- Drives a cleaning roller's toothed belt from a small motor.
- Datum: the motor's face. Shaft 2.3 mm, knurled, ending at 9 mm.
- Two motor screws stand 8 mm either side of the shaft. Their heads are 5 mm across and reach up to 3.9 mm.
- Belt: GT2 (2 mm pitch), 3.8 mm wide, running from 4.15 to 7.95 mm.
- It turns a 30-tooth pulley 19.9 mm away, which has a flange on the side away from the motor only. The motor must turn twice as fast.
- Torque: 8 mN m running, 34 mN m stalled; up to 8,800 rpm.
- Dry, enclosed.
- One per robot: 60,000 a year.

Half of 30 gives 15 teeth, 9.04 mm over their tips. The belt wraps about 152° of them, so six teeth share the load. Stalled, 34 mN m at a 4.8 mm pitch radius is 7 N, little more than 1 N a tooth. Acetal carries that easily, runs dry against the belt, and moulds with finished grooves.

The grooves follow the belt's GT2 tooth, with 0.04 mm of play all round. Plain round grooves 1.15 mm across would narrow to 1.10 mm at the mouth, while a GT2 tooth widens from its round tip to 1.18 mm near its root, so it would jam before it seats. These are 0.79 mm deep and about 1.3 mm wide just inside the mouth, with edges rounded to 0.15 mm. The 30-tooth pulley still has plain round grooves, so its designer is asked for the same profile.

The large pulley stops the belt on the far side, so this one needs a flange only towards the motor. Between them they trap it, and the belt can still be slipped on from the open end.

The flange is 1 mm thick and lies from 3 to 4 mm, beside the screw heads. Those leave a radius of 5.5 mm, so the flange is 10.6 mm across and clears them by 0.2 mm.

The teeth are 4.8 mm long, 0.85 mm past the belt. The bore is 2.24 mm and presses onto the knurled shaft.

The model, in CadQuery:

```python
"""Motor pulley. Z = 0 where its teeth begin, 4 mm from the motor's face; +Z points away from the motor."""

import math
import cadquery as cq

MOTOR_385 = (27.7, 38, 2.3, 9, 2.5, 16, 18)
BELT_B = 3.8
SMALL_PULLEY_TEETH = 15
GROOVE_PLAY, EDGE_R = 0.04, 0.15                             # round the belt's teeth; of the grooves' edges


def polar(r, angle, about=(0, 0)):
    return about[0] + r * math.cos(math.radians(angle)), about[1] + r * math.sin(math.radians(angle))


def turned(point, angle):
    x, y = point
    return polar(math.hypot(x, y), math.degrees(math.atan2(y, x)) + angle)


def pulley_d(teeth):
    """Over the teeth of a GT2 pulley."""
    return 2 * teeth / math.pi - 0.508


def pulley(teeth):
    """Its grooves follow a GT2 belt's tooth (0.75 high, tip radius 0.555, flank radius 1) with play all round; their edges are rounded."""
    r, flank = pulley_d(teeth) / 2, 1 + GROOVE_PLAY
    centre, span = (r, -0.4), r - EDGE_R                     # centre of a flank; how far the edges' centres lie from the axis
    reach = math.hypot(*centre)
    turn = math.degrees(math.acos((reach ** 2 + span ** 2 - (flank + EDGE_R) ** 2) / (2 * reach * span)) + math.atan2(-0.4, r))
    edge = polar(span, turn)
    foot, head = math.degrees(math.atan2(0.4, -0.195)), math.degrees(math.atan2(edge[1] + 0.4, edge[0] - r))
    half = [polar(flank, foot, centre), polar(flank, (foot + head) / 2, centre), polar(flank, head, centre),
            polar(EDGE_R, (head - 180 + turn) / 2, edge), polar(r, turn)]
    # one groove from edge to edge, then the middle of the land beside it; every second point joins two arcs
    groove = [(x, -y) for x, y in half[::-1]] + [(r - 0.75 - GROOVE_PLAY, 0)] + half + [polar(r, 180 / teeth)]
    points = [turned(p, 360 * k / teeth) for k in range(teeth) for p in groove]
    outline = cq.Workplane("XY").moveTo(*points[0])
    for middle, end in zip(points[1::2], points[2::2] + points[:1]):
        outline = outline.threePointArc(middle, end)
    return outline.close()


def make_motor_pulley():
    flange = cq.Workplane("XY", origin=(0, 0, -1)).circle(pulley_d(SMALL_PULLEY_TEETH) / 2 + 0.8).extrude(1)
    wheel = flange.union(pulley(SMALL_PULLEY_TEETH).extrude(BELT_B + 1))
    return wheel.faces(">Z").workplane(origin=(0, 0, 0)).hole(MOTOR_385[2] - 0.06)


result = make_motor_pulley()
```
